- Closes the output end of a size 23 stepper motor, holds its front bearing and bolts it to the machine. Distances run rearward from the mounting face.
- Machine: 38.1 mm pilot, 1.6 mm high; four 5.1 mm holes on a 47.14 mm square. Screw heads, 8.5 mm across, lie on the motor's side.
- Bearing: 22 mm across, from -0.6 to 6.4 mm. Its outer ring slides and is pushed forward with up to 58 N; inner ring and seal, 17 mm across, stay free.
- Stator: starts at 11 mm, 56.4 mm square, bore 33.8 mm. The rotor starts at 12.6 mm and has a 0.08 mm gap.
- Coil ends: reach forward to 6.8 mm, between radius 17.6 mm and an octagon 25.2 mm from axis to flats.
- Four M2.5 screws at (15.8, 25.2), repeated every 90°; heads 5 × 2.1 mm, seated at 3 mm.
- Loads: 105 N across the bearing, 0.99 N m.
- Spray and oil mist; 20,000 a year.

The bell must centre a rotor with 0.08 mm of air, so the bearing pocket and the stator's spigot matter most. At 20,000 a year a die casting in A380 pays, and only the working faces are turned.

The spigot is 33.78 mm across and enters the stator by 1 mm, clear of the rotor by 0.6 mm. It is turned from the same side as the 22.01 mm pocket. The bearing reaches into the pilot, where a lip 1 mm thick stops its outer ring. The lip's 18.5 mm opening clears the seal. 58 N on the lip's root, π × 22 × 1 = 69 mm², is under 1 MPa.

The flange is 5 mm thick. Behind it the corners are cut back to 18.8 mm from the axis, which leaves 4.77 mm beside each mounting screw, or 4.27 mm at the fillet on the flange, for a head of 4.25 mm radius. An octagonal room clears the coil ends by 2.5 mm at its floor. Notches sink the tie screws' heads 0.9 mm below the face. A shallow ring round the pilot's root lets the machine's plate sit flat.

The joint with the stator is 2.2 mm wide at the room's flats, and bare metal on metal would let spray creep through it to the coils. So before the motor is closed, this face gets a thin, unbroken bead of oil-resistant silicone flange sealant, which also sets where it is squeezed out. The bead runs between the room and the four screw holes, where the face is 1.6 mm wide, and is kept off the spigot. The screws are tightened while it is wet, so that metal still meets metal and the bearing keeps its place. The stator's other end has the same joint, and the rear bell's designer is asked for the same bead there.

The part in CadQuery (millimetres):

```python
"""Front bell."""

import math
import cadquery as cq

FRAME = 56.4
FLANGE_T = 5
FLANGE_R = 3
MOUNT_PITCH = 47.14
MOUNT_D = 5.1
PILOT_D = 38.1
PILOT_H = 1.6
PILOT_RELIEF_W, PILOT_RELIEF_DEPTH = 1.2, 0.1  # the ring round the pilot's root
STACK_Z0 = 11
RELIEF = 18.8  # from the axis to a relief's wall
LOBE_R = 3
ROOT_R = 4.5
TIE_AT = (RELIEF - LOBE_R, FRAME / 2 - LOBE_R)  # one tie screw; the others follow at 90 degrees
SCREW_HOLE = 3
NOTCH_W = 6.6
NOTCH_DEPTH = 3
STOCK = 0.4  # on the faces that are turned
DRAFT_OUT = 1.5  # the bell's outer sides lean a little
DRAFT_IN = 3
CAST_R = 1
LEAD_IN = 0.3
BORE_D = 33.8
POLES = 8
BEARING_D = 22
POCKET_D = BEARING_D + 0.01  # H7
LIP_D = 18.5
LIP_T = 1
FRONT_BEARING_Z = LIP_T - PILOT_H
ROOM = 25.9  # from the axis to the flats of the octagonal room for the coil ends
ROOM_R, ROOM_FLOOR_R = 2, 0.8
FRONT_FLOOR_Z = 4.3
HUB_D = 34.2
SPIGOT_D = BORE_D - 0.02
SPIGOT_IN = 1  # how far it enters the stator
SPIGOT_L = 1.4
HALF_POLE = 180 / POLES


def turned(point, angle):
    """A point of the plane, turned about the axis."""
    c, s = math.cos(math.radians(angle)), math.sin(math.radians(angle))
    return (point[0] * c - point[1] * s, point[0] * s + point[1] * c)


def slope(angle):
    return math.tan(math.radians(angle))


def pinwheel(point):
    return [turned(point, 90 * k) for k in range(4)]


def square(pitch):
    return pinwheel((pitch / 2, pitch / 2))


def level(z):
    return cq.Workplane("XY", origin=(0, 0, z))


def revolved(points):
    """A closed (radius, z) profile, revolved about the axis."""
    return cq.Workplane("XZ").polyline(points).close().revolve(360, (0, 0), (0, 1))


def body_outline():
    """The square with relieved corners that stack, bells and cover share."""
    quarter = [(FRAME / 2, -RELIEF), (FRAME / 2, RELIEF), (RELIEF, RELIEF)]
    points = [turned(p, 90 * k) for k in range(4) for p in quarter[:2 + 1]]
    reach = RELIEF + 0.1
    roots = cq.selectors.BoxSelector((-reach, -reach, -1), (reach, reach, 1))
    return (
        cq.Sketch()
        .polygon(points + points[:1])
        .vertices(-roots)
        .fillet(LOBE_R)
        .reset()
        .vertices(roots)
        .fillet(ROOT_R)
        .reset()
    )


def flange_outline():
    return cq.Sketch().rect(FRAME, FRAME).vertices().fillet(FLANGE_R).reset()


def bell_hub(top, floor):
    """The bearing's hub, with the spigot that enters the stator."""
    root = top - SPIGOT_L
    return revolved([
        (0, top),
        (SPIGOT_D / 2 - LEAD_IN, top),
        (SPIGOT_D / 2, top - LEAD_IN),
        (SPIGOT_D / 2, root),
        (HUB_D / 2 + SPIGOT_L * slope(DRAFT_OUT), root),
        (HUB_D / 2 + (top - floor) * slope(DRAFT_OUT), floor),
        (0, floor),
    ])


def bell_room(mouth, floor, hub):
    """The room for the coil ends, round the bearing's hub."""
    octagon = (
        cq.Sketch()
        .regularPolygon(ROOM / math.cos(math.radians(HALF_POLE)), POLES, HALF_POLE)
        .vertices()
        .fillet(ROOM_R)
        .reset()
    )
    return (
        level(mouth)
        .placeSketch(octagon)
        .extrude(floor - mouth, taper=DRAFT_IN)
        .cut(hub)
        .faces("<Z")
        .edges()
        .fillet(ROOM_FLOOR_R)
    )


def front_bell_neck():
    """The body behind the flange; the fillets at its foot run out at the flange's edge."""
    body = level(FLANGE_T).placeSketch(body_outline()).extrude(STACK_Z0 - FLANGE_T, taper=DRAFT_OUT)
    limit = level(FLANGE_T).placeSketch(flange_outline()).extrude(STACK_Z0, taper=DRAFT_OUT)
    reach = FRAME / 2 + 1
    foot = cq.selectors.BoxSelector(
        (-reach, -reach, FLANGE_T - 0.01), (reach, reach, FLANGE_T + 0.01), boundingbox=True
    )
    return (
        level(FLANGE_T - CAST_R)
        .circle(FRAME)
        .extrude(CAST_R)
        .union(body)
        .edges(foot)
        .fillet(CAST_R / 2)
        .intersect(limit)
    )


top = STACK_Z0 + SPIGOT_IN
hub = bell_hub(top, FRONT_FLOOR_Z)

# mounting face and pilot, NEMA 23
pilot = level(0).circle(PILOT_D / 2).extrude(-PILOT_H).faces("<Z").edges().chamfer(LEAD_IN)
pilot_relief = revolved([
    (PILOT_D / 2, 0),
    (PILOT_D / 2 + PILOT_RELIEF_W, 0),
    (PILOT_D / 2, PILOT_RELIEF_DEPTH),
])

# the bearing pocket and the hole in its floor
bore = revolved([
    (0, top),
    (POCKET_D / 2 + LEAD_IN, top),
    (POCKET_D / 2, top - LEAD_IN),
    (POCKET_D / 2, FRONT_BEARING_Z),
    (LIP_D / 2, FRONT_BEARING_Z),
    (LIP_D / 2, LEAD_IN - PILOT_H),
    (LIP_D / 2 + LEAD_IN, -PILOT_H),
    (0, -PILOT_H),
])

bell = (
    level(FLANGE_T)
    .placeSketch(flange_outline())
    .extrude(-FLANGE_T, taper=DRAFT_OUT)
    .union(front_bell_neck())  # the joint face gets flange sealant at assembly
    .union(hub)
    .cut(bell_room(STACK_Z0 + STOCK, FRONT_FLOOR_Z, hub))
    .union(pilot)
    .cut(pilot_relief)
    .cut(bore)
)

# notches for the tie screws' heads, open to the edge
notch = (
    level(-STOCK)
    .center(TIE_AT[0], FRAME / 2)
    .slot2D(2 * LOBE_R + NOTCH_W, NOTCH_W, 90)
    .extrude(STOCK + NOTCH_DEPTH, taper=DRAFT_IN)
)
for k in range(4):
    bell = bell.cut(notch.rotate((0, 0, 0), (0, 0, 1), 90 * k))

result = (
    bell.copyWorkplane(level(top))
    .pushPoints(square(MOUNT_PITCH))
    .hole(MOUNT_D)
    .pushPoints(pinwheel(TIE_AT))
    .hole(SCREW_HOLE)
)
```
